- Closes the front of a robot's wrist and holds the switch that finds the tool's zero position.
- Datum: the wrist's bend axis; x forward along the tool axis.
- Wrist nose: end face x 36, 58 mm outside, 42 mm bore. It is split lengthwise in two halves, each with two M3 threads on radius 25, at 45° to the split.
- Tool hub turns inside: 31.5 mm.
- A collar on the hub turns in front, from x 42.6; its magnet strip runs at radius 20.
- Switch: 10 × 6 × 3, facing the strip at radius 20; its lead's plug needs 6 mm to pass backward, into a 6 mm wide channel that the nose has on its split (plane y 0), at the +z side.
- The nose swings past a scoop of radius 30, so nothing may stand beyond that.
- No tool load. Paint mist.
- Quantity: 200 a year.

With no load to carry, the ring is shaped by its gaps. It ends at x 42, which leaves 0.6 mm to the collar and brings the switch, sunk flush in a 3 mm pocket, that close to the magnet. The bore of 32.3 mm clears the hub by 0.4 mm all round.

It also ties the split nose together. A 1.5 mm long spigot, 41.8 mm across, enters the 42 mm bore of both halves, and two screws go into each. Their heads sit on 2.8 mm of plastic in notches open to the outside, so they end below the face and the collar runs clear.

The outside matches the nose at 58 mm, inside the 30 mm scoop. Solid PETG is printed on the outer face, which makes the side toward the collar flat. Between switch pocket and bore only 0.7 mm of wall remains at its thinnest; it guides nothing, so that is enough.

The part in FreeCAD (millimetres):

```python
"""Nose ring."""

import math
import FreeCAD as App
import Part
from FreeCAD import Vector

X = Vector(1, 0, 0)


def circle_of(radius, count=4, first=45, centre=(0, 0)):
    turns = [math.radians(first + 360 * k / count) for k in range(count)]
    return [(centre[0] + radius * math.cos(a), centre[1] + radius * math.sin(a)) for a in turns]


CLEARANCE = {3: 3.4, 4: 4.5}
SENSOR = (10, 6, 3)
LEAD_BORE = 6

NOSE_D = 58
NOSE_SEAM = 36
NOSE_END = 42
NOSE_BORE = 42
J6_SENSOR_R = 20
HUB_D = 31.5
SCREW_D = 3
SCREW_GRIP = 2.8
SCREW_SPOTS = circle_of(25)

J6_SENSOR = Vector(NOSE_END, 0, J6_SENSOR_R)


def turned(profile):
    """Revolves a profile of (radius, height) about the x axis."""
    points = [Vector(height, radius, 0) for radius, height in profile]
    face = Part.Face(Part.makePolygon(points + points[:1]))
    return face.revolve(Vector(0, 0, 0), X, 360)


def screw_holes(spots):
    """Clearance holes."""
    return [Part.makeCylinder(CLEARANCE[SCREW_D] / 2, SCREW_GRIP, Vector(NOSE_SEAM, y, z), X) for y, z in spots]


def sensor_pocket(place, lead):
    width, height, depth = SENSOR[0] + 0.3, SENSOR[1] + 0.3, SENSOR[2]
    pocket = Part.makeBox(depth, width, height, place - Vector(depth, width / 2, height / 2))
    return [pocket, Part.makeCylinder(LEAD_BORE / 2, lead, place, -X)]


def rim_notches(spots, x, depth):
    """Counterbores for M3 heads that open outward."""
    w = 6.3 / 2
    reach = 14.3 - 6.3
    a, b = Vector(0, 0, w), Vector(0, 0, -w)
    c, d = Vector(0, reach, -w), Vector(0, reach, w)
    outline = Part.Wire([
        Part.Arc(a, Vector(0, -w, 0), b).toShape(),
        Part.LineSegment(b, c).toShape(),
        Part.LineSegment(c, d).toShape(),
        Part.LineSegment(d, a).toShape(),
    ])
    notch = Part.Face(outline).extrude(X * depth)
    return [notch.rotated(Vector(0, 0, 0), X, math.degrees(math.atan2(z, y))).translated(Vector(x, y, z))
            for y, z in spots]


r, bore, spigot = NOSE_D / 2, HUB_D / 2 + 0.4, NOSE_BORE / 2 - 0.1
ring = turned([(bore, NOSE_SEAM), (spigot - 2, NOSE_SEAM), (spigot - 2, NOSE_SEAM - 1.5), (spigot - 0.4, NOSE_SEAM - 1.5), (spigot, NOSE_SEAM - 1.1), (spigot, NOSE_SEAM),
               (r - 0.3, NOSE_SEAM), (r, NOSE_SEAM + 0.3), (r, NOSE_END - 1), (r - 1, NOSE_END), (bore, NOSE_END)])
for tool in (rim_notches(SCREW_SPOTS, NOSE_SEAM + SCREW_GRIP, 5)
             + screw_holes(SCREW_SPOTS)
             + sensor_pocket(J6_SENSOR, 8)):
    ring = ring.cut(tool)

result = ring.removeSplitter()
Part.show(result)
```
